Shaft of an 18.5 N m servo motor. Positions are from the motor's mounting face, plus toward the load.
- Output: 24 bore with an 8 × 7 × 28 key centred at +29; the shaft ends at +50. On one motor it drives a gear of 60 pitch diameter, with teeth centred at +38.
- Seal: lip on a 25 track between −4 and +3, against grease.
- Front bearing: 25 bore, −24 to −9.
- Rotor: 50 bore, −40 to −143.
- Rear bearing: 20 bore, −174 to −160; a 100 N spring load pushes the shaft toward it.
- Brake disc and encoder wheel: 19 bores with a flat 8 from the axis, between −181 and −240.
- Torque 37 N m peak, 42 N m when the brake slips; up to 3,400 rpm.
- Quantity: 80 a year.

Everything must slide on from one end or the other, so the diameters fall both ways from a 54 collar. The front bearing comes from the front onto a 31 shoulder. The rotor and the rear bearing come from behind. The collar, 3 wide, stops the rotor, which is bonded on.

I use 42CrMo4, turned, with ground bearing seats. It hardens well under the seal's lip, and that track is a continuation of the 25 seat.

The worst load is the gear when the brake slips: 42 / 0.03 = 1,400 N at the teeth, or 1,490 N with the pressure angle. At the front bearing's edge, 47 away, that is 70 N m and 46 MPa in bending.

The tail has a flat 1.5 deep for brake and encoder. With 17.5 left across it, 42 N m gives about 40 MPa in shear. Both are low for this steel, so the bores of the bought parts set the diameters.

The part in build123d (millimetres):

```python
"""Large motor shaft."""

import math
from typing import NamedTuple
from build123d import *

LEAD = 0.5  # lead-in on turned edges and seats
SLIP = 0.04  # play of a pilot or of a bonded seat, off the male diameter
K5 = 0.005  # a ground bearing seat, over its nominal diameter
PITCH = {2.5: 0.45, 3: 0.5, 4: 0.7, 5: 0.8, 6: 1, 8: 1.25, 10: 1.5, 12: 1.75, 16: 2, 20: 1.5, 23: 1, 24: 1.5}  # M20 to M24 are fine threads
CLEARANCE = {2.5: 2.9, 3: 3.4, 4: 4.5, 5: 5.5, 6: 6.6, 8: 9, 10: 11, 12: 13.5, 16: 18}
HEAD = {2.5: (4.5, 2), 3: (5.5, 2.5), 4: (7, 3), 5: (8.5, 4), 6: (10, 5), 8: (13, 6), 10: (16, 8), 12: (18, 10), 16: (24, 14)}  # ISO 4762: head, key
BEARINGS = {"698": (8, 19, 6), "608": (8, 22, 7), "6900": (10, 22, 6), "6204": (20, 47, 14), "6205": (25, 52, 15), "6806": (30, 42, 7)}
WAVE_WASHERS = {"6900": (17.8, 21.6, 0.3, 1.2), "6806": (35, 41.6, 0.5, 2), "6205": (43.5, 51.6, 0.6, 2.4)}  # for each bearing: bore, outside, strip, working height; free, they are 2.1, 4 and 4.8 high
WASHERS = {5: (5.3, 10, 1), 6: (6.4, 12, 1.6), 8: (8.4, 16, 1.6)}  # ISO 7089
X, Y, Z = Vector(1, 0, 0), Vector(0, 1, 0), Vector(0, 0, 1)
FLIP = Rot(180, 0, 0)


def seat(origin, z, x=X):
    """A place whose z axis stands on a face."""
    return Plane(origin, x_dir=x, z_dir=z).location


def up(z):
    return Pos(0, 0, z)


def circle(pcd, count, start=0, at=Location()):
    """Places on a bolt circle."""
    turns = [math.radians(start + 360 * k / count) for k in range(count)]
    return tuple(at * Pos(pcd / 2 * math.cos(a), pcd / 2 * math.sin(a)) for a in turns)


def sketch(points, plane=Plane.XY):
    """A face from corners (u, v) or (u, v, radius)."""
    face = Face(Wire.make_polygon([(p[0], p[1], 0) for p in points]))
    for u, v, radius in (p for p in points if len(p) == 3):
        face = face.fillet_2d(radius, [min(face.vertices(), key=lambda c: math.hypot(c.X - u, c.Y - v))])
    return plane * (face if face.normal_at().Z > 0 else -face)


def half_section(profile):
    return sketch(profile, Plane.XZ)


def spun(profile, at=Location()):
    """The solid of a profile (radius, z) about z."""
    return at * Solid.revolve(half_section(profile), 360, Axis.Z)


def steps(*rows):
    """A stepped outline from rows (diameter, from z, to z)."""
    return [(d / 2, z) for d, z0, z1 in rows for z in (z0, z1)]


def broken(profile, size=LEAD):
    """The profile with a lead-in on each square outside corner."""
    n = len(profile)
    sense = sum(profile[k - 1][0] * profile[k][1] - profile[k][0] * profile[k - 1][1] for k in range(n))
    out = []
    for k, (r, z) in enumerate(profile):
        a, b = Vector(profile[k - 1]) - Vector(r, z), Vector(profile[(k + 1) % n]) - Vector(r, z)
        if r > 0 and abs(a.dot(b)) < 1e-6 and b.cross(a).Z * sense > 0 and min(a.length, b.length) >= 1.9 * size:
            out += [(r + v.X * size / v.length, z + v.Y * size / v.length) for v in (a, b)]
        else:
            out.append((r, z))
    return out


class Drilling(NamedTuple):
    """Equal holes, each along -z of its place. kind: clear, blind, ream, blind ream, tap or blind tap."""
    spots: tuple
    d: float
    depth: float
    kind: str = "clear"

    def at(self, place):
        return self._replace(spots=tuple(place * s for s in self.spots))

    @property
    def drill_d(self):
        return round(self.d - PITCH[self.d] + 0.001, 2 if self.d < 3 else 1) if "tap" in self.kind else self.d

    @property
    def drill_depth(self):
        return self.depth + (2 * PITCH[self.d] if self.kind == "blind tap" else 0)

    def cutters(self):
        r, core, end = self.d / 2, self.drill_d / 2, -self.drill_depth
        floor = [(0, -self.depth)]
        if self.kind == "blind tap":
            floor = [(core, -self.depth), (core, end), (0, end - 0.6 * core)]
        elif "blind" in self.kind:
            floor = [(0, end - 0.6 * r)]
        over = 0 if "blind" in self.kind else 0.3
        tool = spun([(0, 0.3), (r, 0.3), (r, -self.depth - over), *[(u, v - over) for u, v in floor]])
        return [s * tool for s in self.spots]


class Pocket(NamedTuple):
    """A round face or seat, milled down to its place. cored: the hole that is there; island: a spigot that stays."""
    place: Location
    d: float
    deep: float
    cored: float = 0
    lead: float = 0
    island: float = 0

    def at(self, place):
        return self._replace(place=place * self.place)

    def cutters(self):
        r, inner, top = self.d / 2, self.island / 2, self.deep + 0.5
        wall = [(r, self.deep - self.lead), (r + self.lead + 0.5, top)] if self.lead else [(r, top)]
        return [spun([(inner, 0), (r, 0), *wall, (inner, top)], self.place)]


class Flat(NamedTuple):
    """An oblong face or slot with round corners, milled down to its place."""
    place: Location
    length: float
    width: float
    deep: float
    corner: float = 8

    def at(self, place):
        return self._replace(place=place * self.place)

    def cutters(self):
        with BuildSketch() as outline:
            if 2 * self.corner < self.width:
                RectangleRounded(self.length, self.width, self.corner)
            else:
                SlotOverall(self.length, self.width)
        return [self.place * Solid.extrude(outline.sketch.face(), (0, 0, self.deep + 0.5))]


class Bolts(NamedTuple):
    """Socket screws: their heads bear at the spots, and the thread begins a grip further down."""
    spots: tuple
    m: float
    length: float
    grip: float
    washer: float = 0  # its thickness, which is part of the grip

    def at(self, place):
        return self._replace(spots=tuple(place * s for s in self.spots))

    def clear(self, skip=0, depth=None):
        skip += self.washer
        return Drilling(tuple(s * up(-skip) for s in self.spots), CLEARANCE[self.m], depth or self.grip - skip)

    def tapped(self, through=None):
        spots = tuple(s * up(-self.grip) for s in self.spots)
        if through:
            return Drilling(spots, self.m, through, "tap")
        return Drilling(spots, self.m, math.ceil(self.length - self.grip + 1.5 * PITCH[self.m]), "blind tap")

    def sunk(self, deep):
        d = WASHERS[self.m][1] if self.washer else HEAD[self.m][0]
        return [Pocket(s * up(-self.washer), d + (1 if self.m < 8 else 2), deep) for s in self.spots]


def machine(*features):
    """Cuts seats, faces and holes from the piece that is being built."""
    for feature in features:
        add(feature.cutters(), mode=Mode.SUBTRACT)


def make_turned(profile, *features):
    """A round piece from its half section, with its flats and holes."""
    with BuildPart() as piece:
        revolve(half_section(profile), Axis.Z)
        machine(*features)
    return piece.part


def d_flat(d, flat, z0, z1):
    """The flat on a shaft's +x side, between the flat's shoulder z0 and the shaft's end z1."""
    over = math.copysign(6, z1 - z0)
    return Flat(seat((flat - SLIP / 2, 0, (z0 + z1 + over) / 2), X, Z), abs(z1 + over - z0), d + 8, d / 2 - flat, 3.2)


KEY_W = 8
KEY_L = 28
KEY_SUNK = 4
KEY_Z = 29
SEAL_W = 7
SEAL_BOSS = (28, 9)  # on the small motor's face: diameter, height
PLUG_APART = 42
PLUG_PAD = 6
GUIDE_H = 14  # the liner's guide lies under the brake screws of the hollow motor
COVER_WALL, COVER_FLANGE = 4, 8
PLATE_T = 20
STATOR_SEAT, STATOR_RELIEF = 96, 0.3  # the deepest seat, and how much wider the bore is beyond it, where retaining compound fills the gap


class Motor(NamedTuple):
    name: str
    size: float  # across the housing
    stator: tuple  # outside, bore, stack length, end turns
    rotor_bore: float
    front: str  # bearings
    rear: str
    nose: tuple  # shaft end: diameter, length
    spigot: float
    mount: tuple  # bolt circle, screws, thread
    ties: tuple  # bolt circle, thread, length
    brake: tuple  # diameter, length, screw thread, screw length
    torque: float  # rated, N m
    seal: float = 0  # outside of its shaft seal; the hollow motor's reducer has one of its own
    bore: float = 0

    @property
    def framed(self):
        """The large motors have a square front plate, a drawn housing and a cover."""
        return self.size > 100

    @property
    def lip(self):
        return 4 if self.framed else 2

    @property
    def flange_t(self):
        return PLATE_T if self.framed else 8 if self.bore else 6

    @property
    def shield_t(self):
        return 16 if self.framed else 9

    @property
    def encoder_l(self):
        return 20 if self.framed else 12

    @property
    def room_z(self):
        return -self.flange_t - self.lip

    @property
    def spring_z(self):
        """The rear bearing locates the shaft. The front one slides in its bore, and a wave washer between these two faces preloads both."""
        face = self.room_z + BEARINGS[self.front][2]
        return face, face + WAVE_WASHERS[self.front][3]

    @property
    def front_z(self):
        return SEAL_BOSS[1] if self.seal and not self.framed else self.lip

    @property
    def seal_z(self):
        """The seal's closed back; its lip faces the grease."""
        return self.front_z - 1 - SEAL_W

    @property
    def stack_z(self):
        top = self.room_z - self.stator[3] - 2
        return top, top - self.stator[2]

    @property
    def shield_z(self):
        return self.stack_z[1] - self.stator[3] - 3 - self.lip

    @property
    def seat_z(self):
        return min(self.shield_z + STATOR_SEAT, self.stack_z[0])

    @property
    def relief(self):
        """The bore between a long stator's seat and its shoulder: diameter, from z, to z."""
        return (self.stator[0] + STATOR_RELIEF, self.seat_z, self.stack_z[0]) if self.seat_z < self.stack_z[0] else None

    @property
    def brake_z(self):
        return self.shield_z - self.shield_t

    @property
    def encoder_z(self):
        return self.brake_z - self.brake[1]

    @property
    def end_z(self):
        return self.encoder_z - self.encoder_l - (COVER_WALL + 2) * self.framed

    @property
    def tail(self):
        return BEARINGS[self.rear][0] - 1

    @property
    def corners(self):
        return self.mount[0] / 2 - HEAD[self.mount[2]][0] / 2 - 1

    @property
    def mount_spots(self):
        return circle(self.mount[0], self.mount[1], 180 / self.mount[1], FLIP * up(self.flange_t))

    @property
    def tie_bolts(self):
        pcd, m, length = self.ties
        head = self.brake_z - COVER_FLANGE * self.framed
        return Bolts(circle(pcd, 4, 45, FLIP * up(-head)), m, length, (-self.flange_t if self.framed else self.shield_z) - head)

    @property
    def brake_bolts(self):
        d, length, m, screw = self.brake
        over = 2 + GUIDE_H * bool(self.bore)
        return Bolts(circle(d - HEAD[m][0] - 1, 3, 60, FLIP * up(over - self.encoder_z)), m, screw, length + over)

    @property
    def mount_bolts(self):
        return Bolts(self.mount_spots, self.mount[2], 40 if self.framed else self.flange_t + 8, self.flange_t)

    @property
    def encoder_d(self):
        return min(self.brake[0] - 2 * HEAD[self.brake[2]][0] - 3, 60)

    @property
    def lead_spot(self):
        """The flat on a wrist motor that takes the socket for phases, earth and brake."""
        return seat((self.stator[0] / 2 + 5, 0, self.shield_z + 6), X, Z)

    @property
    def encoder_socket(self):
        return seat((self.encoder_d / 2 + 4.5, 0, self.encoder_z - 7), Y)

    @property
    def plug_spots(self):
        return tuple(seat((self.brake[0] / 2 + 10 + PLUG_PAD, side * PLUG_APART / 2, self.end_z + 22), X, Z) for side in (1, -1))


LARGE = Motor("Large", 177.8, (150, 90, 103, 14), 50, "6205", "6204", (24, 50), 114.3, (200, 4, 12), (165, 8, 180), (116, 44, 5, 55), 18.5, 40)
SMALL = Motor("Small", 60, (48, 27, 28, 5), 12, "6900", "698", (8, 25), 50, (71, 4, 4), (54, 2.5, 14), (46, 19, 2.5, 25), 0.65, 22)
SMALL_SHOULDER_Z = 10
flat_of = lambda d: round(d) / 2 - (1.5 if d > 15 else 1)


def motor_shaft_profile(m):
    (front, *_), (rear, _, width) = BEARINGS[m.front], BEARINGS[m.rear]
    (top, bottom), journal, shoulder = m.stack_z, m.shield_z + m.lip, 6 if m.framed else 3
    nose, end = m.nose[0] - SLIP, m.encoder_z - m.encoder_l + 4
    neck = [SMALL_SHOULDER_Z] * 2 if m is SMALL else [m.lip + 2, m.lip + 1]
    return broken([(m.bore / 2, m.nose[1]), *steps(
        (nose, m.nose[1], neck[0]), (front + K5, neck[1], m.room_z), (front + shoulder, m.room_z, top + 3), (m.rotor_bore + 4, top + 3, top),
        (m.rotor_bore - SLIP, top, bottom - 1), (rear + shoulder, bottom - 1, journal), (rear + K5, journal, journal - width - 1), (m.tail - SLIP, journal - width - 1, end)), (m.bore / 2, end)], 0.4)


def motor_shaft_flats(m):
    tail = d_flat(m.tail, flat_of(m.tail), m.brake_z, m.encoder_z - m.encoder_l + 4)
    if m.framed:
        return [Flat(seat((m.nose[0] / 2 - KEY_SUNK, 0, KEY_Z), X, Z), KEY_L, KEY_W - 0.02, KEY_SUNK, KEY_W / 2), tail]
    return [d_flat(m.nose[0], flat_of(m.nose[0]), m.front_z + 3, m.nose[1]), tail]


CABLE_CLAMP_H = 26


def way_on(body, place, *points):
    return [(body, (place * Pos(p)).position) for p in points]


def through(body, clamp, height=CABLE_CLAMP_H, sense=-1):
    return way_on(body, clamp * up(height), (-16 * sense, 0, 0), (16 * sense, 0, 0))


m = LARGE

result = make_turned(motor_shaft_profile(m), *motor_shaft_flats(m))
```
